Two bearers under the fuel tank of a generator set, 300 a year in all, carry it across the skid from web to web, over a clear width of 1908 mm. Each has a 3 mm tray floor lying on it at 116 above the ground, and on that floor, over the bearer's middle, a runner 80 wide under the tank; the skid's soles stand on the ground, which may be uneven, and the bearer must not touch it. A full tank weighs about 1.5 t, so each bearer takes 7.4 kN spread along its length, in a place that stays damp and can't be reached later.

This is a beam with little height to work in. A channel with its legs down gives a flat top for the tray and puts material low, where the bending pulls. It is 120 wide and 100 high, laser-cut and folded from 4 mm S235, welded between the webs and painted with the skid.

Spread over 1908 mm, the load bends it with 7400 × 1908 / 8 = 1.77 kN m. Its section modulus at the legs' edges is about 19,800 mm³, so the stress there is 89 MPa, well under the steel's 235.

The legs end 16 mm above the ground. The middle sags by some 2 mm under a full tank, so the skid still stands on its soles and not on the bearer.

The top is 20 mm wider than the runner on each side.

The model, in FreeCAD:

```python
"""Tank bearer."""

import FreeCAD as App
import Part
from FreeCAD import Vector

WIDTH = 2120
HALF = WIDTH / 2
RECESS = 100  # the web stands back from the side
WEB_OUT = HALF - RECESS
SKID_T = 6
WEB_IN = WEB_OUT - SKID_T
RIB_T = 4
FORK_H = 110
TANK_BEARER_W = 120


def channel(width, height, length, t, radius):
    """A folded channel along Y: its back lies under the XY plane, its legs reach down to the given height."""
    outside = Part.makeBox(width, length, height, Vector(-width / 2, -length / 2, -height))
    inside = Part.makeBox(width - 2 * t, length, height - t, Vector(t - width / 2, -length / 2, -height))
    shape = outside.cut(inside)
    # the bends, with the inside radius under the back and the outside radius on top
    for z, r in ((-t, radius), (0, radius + t)):
        bends = [e for e in shape.Edges
                 if abs(e.CenterOfMass.z - z) < 1e-4 and abs(e.BoundBox.YLength - length) < 1e-3]
        shape = shape.makeFillet(r, bends)
    return shape


bearer = channel(TANK_BEARER_W, FORK_H - 10, 2 * WEB_IN, RIB_T, RIB_T)

result = bearer
Part.show(result)
```
